This plate is the tool half of a hand-operated robot tool changer; it bolts to a flat tool face (the datum) with a 31.5 mm pilot bore, four M6 threads, for button-head screws, on a 50 mm circle from 45° and a 6 mm dowel hole on the same circle at 0°. It slides from 180° under a ceiling 11 mm above the datum, inside a 45° undercut from 65.3 mm diameter at 6.65 mm height to 60.3 mm at 4.15, whose rim ends at 3 mm; a 2.8 mm deep groove above takes the dowel, and two M4 x 9 ball plungers stand at x = -24, y = ±9.5 mm. A lever pivoting at 44.5 mm radius, 242°, pushes along 48° with up to 345 N on a sprung anvil in the plate (shank 8 x 11 mm, spring 12.4 mm when shut, M3 retaining screw). The anvil's head is 3 mm thick and reaches 4.3 mm from the shank's axis toward 138° and 7 mm the other way. The lever's cam has a 4 mm radius, 12.5 mm from the pivot, and stops at 63°, 15° past its dead point; cam and head stand between 6.1 and 10.7 mm above the datum; 1,000 a year, in dust.

The rim wedges in its pocket and slides at every tool change, so I choose 7075-T6, turned, then milled and anodised.

- The rim is 65 mm across, with a 45° taper down to a 60 mm neck. Sideways thrust on it pulls the plate up against the ceiling.
- The plate is 11 mm thick. The pocket's rim hangs 8 mm down, so 3 mm stays free above the tool.
- A 31.46 mm spigot, 3 mm long, centres the tool. The M6 heads sink 3.6 mm, which leaves 7.4 mm under them.
- The anvil's bore is 8.1 mm, 6 mm above the datum. That leaves 0.95 mm of metal above it at the thinnest.
- The spring rests on a 2 mm floor with a 3.4 mm hole for the retaining screw. A 6 mm bore from the far side lets the screw's head and key in.
- A notch in the rim makes room for the cam and the anvil's head. The cam must push the head 0.43 mm past the shut place to pass the dead point, and the notch's 2 mm corner radius gives it 0.73 mm. A 2.6 mm radius would stop the head's back edge at 0.45 mm, and the shank's play in its bore would be enough to make it strike.

The model, in CadQuery:

```python
"""Tool plate."""

import math
import cadquery as cq

LEAD = 0.5
M3_CLEAR = 3.4
M6_CLEAR = 6.4
BOLT_R, BOLT_ANGLES = 25, (45, 135, 225, 315)
PILOT_D = 31.5
PILOT_PLAY = 0.04
DOWEL_D = 6
DOWEL_PRESS = 0.03
HEAD_BORE_D = 11
LOCK_ANGLE = 242
PIVOT_R = 44.5
CLICK_AT = (-24, 9.5)
TOOL_R, TOOL_NECK_R, TOOL_H, TOOL_NECK_H = 32.5, 30, 11, 4
TOOL_TAPER = TOOL_R - TOOL_NECK_R
TOOL_SPIGOT_L = 3
TOOL_BORE_D = 10
TOOL_HEAD_DEEP = 3.6
ANVIL_H = 6
ANVIL_D = 8
ANVIL_PLAY = 0.1
ANVIL_SHANK_L = 11
ANVIL_HEAD_T = 3
ANVIL_GAP = 0.2
ANVIL_RESERVE = 1
DIE_SPRING_L = 12.4
ANVIL_FLOOR_T = 2
ANVIL_KEY_D = 6
ANVIL_ROOM_SIDES, ANVIL_ROOM_R, CAM_PLAY = (-12, 5.3), 2, 0.4  # a corner of 2.6 could stop the anvil's head short of the cam's dead point
CAM_L = 12.5
CAM_R = 4
THRUST_ANGLE = 48
CAM_PAST_CENTRE = 15
PLUNGER_D = 4


def polar(r, angle):
    return r * math.cos(math.radians(angle)), r * math.sin(math.radians(angle))


def half_section(points):
    """The half section of a round piece, from its (radius, height) corners."""
    return cq.Workplane("XZ").polyline(points).close()


PIVOT = polar(PIVOT_R, LOCK_ANGLE)
BOLTS = [polar(BOLT_R, angle) for angle in BOLT_ANGLES]
CLICKS = [(CLICK_AT[0], side * CLICK_AT[1]) for side in (-1, 1)]
TOOL_PROFILE = [((PILOT_D - PILOT_PLAY) / 2 - LEAD, -TOOL_SPIGOT_L), ((PILOT_D - PILOT_PLAY) / 2, LEAD - TOOL_SPIGOT_L), ((PILOT_D - PILOT_PLAY) / 2, 0),
                (TOOL_NECK_R, 0), (TOOL_NECK_R, TOOL_NECK_H), (TOOL_R, TOOL_NECK_H + TOOL_TAPER), (TOOL_R, TOOL_H - LEAD), (TOOL_R - LEAD, TOOL_H)]
CAM_CENTRE = polar(CAM_L, THRUST_ANGLE + CAM_PAST_CENTRE)  # from the pivot
CAM_AT = (PIVOT[0] + CAM_CENTRE[0], PIVOT[1] + CAM_CENTRE[1])
THRUST = cq.Vector(*polar(1, THRUST_ANGLE), 0)
ANVIL_FACE = CAM_L * math.cos(math.radians(CAM_PAST_CENTRE)) + CAM_R  # this and the next three: from the pivot, along the thrust
ANVIL_BACK = ANVIL_FACE + ANVIL_HEAD_T + ANVIL_SHANK_L
SPRING_FLOOR = ANVIL_BACK + DIE_SPRING_L
SCREW_FLOOR = SPRING_FLOOR + ANVIL_FLOOR_T


def on_thrust(along, z=ANVIL_H):
    """A plane across the anvil's axis, with y up."""
    return cq.Plane(cq.Vector(*PIVOT, z) + THRUST * along, xDir=(*polar(1, THRUST_ANGLE + 90), 0), normal=THRUST)


def anvil_room():
    """The notch in the tool plate's rim for the anvil's head."""
    start, end = CAM_L / 2, ANVIL_FACE + ANVIL_HEAD_T + ANVIL_RESERVE
    low, high = ANVIL_ROOM_SIDES
    return (
        cq.Workplane(cq.Plane((*PIVOT, ANVIL_H - ANVIL_GAP), xDir=THRUST, normal=(0, 0, 1)))
        .moveTo((start + end) / 2, (low + high) / 2)
        .rect(end - start, high - low)
        .extrude(TOOL_H)
        .edges("|Z")
        .fillet(ANVIL_ROOM_R)
    )


plate = (
    half_section([(TOOL_BORE_D / 2, -TOOL_SPIGOT_L), *TOOL_PROFILE, (TOOL_BORE_D / 2, TOOL_H)])
    .revolve(360, (0, 0, 0), (0, 1, 0))
    .copyWorkplane(cq.Workplane("XY", origin=(0, 0, TOOL_H)))
    .pushPoints(BOLTS)
    .cboreHole(M6_CLEAR, HEAD_BORE_D, TOOL_HEAD_DEEP, TOOL_H)
    .pushPoints([(BOLT_R, 0)])
    .cskHole(DOWEL_D - DOWEL_PRESS, DOWEL_D + 0.6, 90, TOOL_H)
    .pushPoints(CLICKS)
    .hole(PLUNGER_D, TOOL_H)
    # room for the cam and the anvil's head, bore for its shank and spring, and the way to its screw
    .pushPoints([CAM_AT])
    .hole(2 * (CAM_R + CAM_PLAY), TOOL_H - ANVIL_H + ANVIL_GAP)
    .cut(anvil_room())
)
for d, start, length in ((ANVIL_D + ANVIL_PLAY, 0, SPRING_FLOOR), (M3_CLEAR, SPRING_FLOOR, ANVIL_FLOOR_T), (ANVIL_KEY_D, SCREW_FLOOR, 2 * TOOL_R)):
    plate = plate.cut(cq.Workplane(on_thrust(start)).circle(d / 2).extrude(length))

result = plate
```
